The two focus knobs of an alignment microscope move it 31 mm a turn, so a small movement of the fingertips counts. Each knob is aluminium, 33 mm across, with a hub 20 mm across and 8 mm long on the side toward the microscope's frame. We want a larger rim on that hub for fine turning, fixed so that it turns with the knob. The hub begins 0.5 mm from the frame, and the rim must not rub there. The nearest part beside the knob stays 39 mm from its axis. Fingers apply up to about 0.5 N m, with gloves on, in a clean room. That makes 60 rims a year.

A plain ring is enough, pressed onto the hub with no screw or glue. I turn it from acetal bar in one holding, so bore and rim run true. At 60 a year a mould would not pay.

The rim is 38 mm across, 5 mm more than the knob, so a fingertip finds it by feel. One millimetre of focus is then 3.8 mm of movement at the rim, against 3.3 mm at the knob.

The bore is 19.92 mm, 0.08 mm under the hub. That stretches the acetal by 0.4%, about 11 MPa, which it stands. The first grip works out at several newton metres; how much remains after the plastic relaxes has to be tested. At 6 mm thick, the ring sits against the knob's shoulder and ends 2.5 mm from the frame. Its outer edges have 0.5 mm chamfers for gloved fingers.

The model, in OpenSCAD:

```openscad
// Focus collar.

$fn = 96;

eps = 0.01;

d = 38;
height = 6;
edge = 0.5;
bore_d = 19.92;

module bore(d, z0, z1) {
    translate([0, 0, z0 - eps])
        cylinder(d = d, h = z1 - z0 + 2 * eps);
}

// A shaft along z. Outer corners are chamfered.
module turned(d, h, edge = 0.3) {
    radius = d / 2;
    rotate_extrude()
        polygon([
            [0, 0],
            [radius - edge, 0],
            [radius, edge],
            [radius, h - edge],
            [radius - edge, h],
            [0, h]
        ]);
}

difference() {
    turned(d, height, edge);
    bore(bore_d, 0, height);
}
```
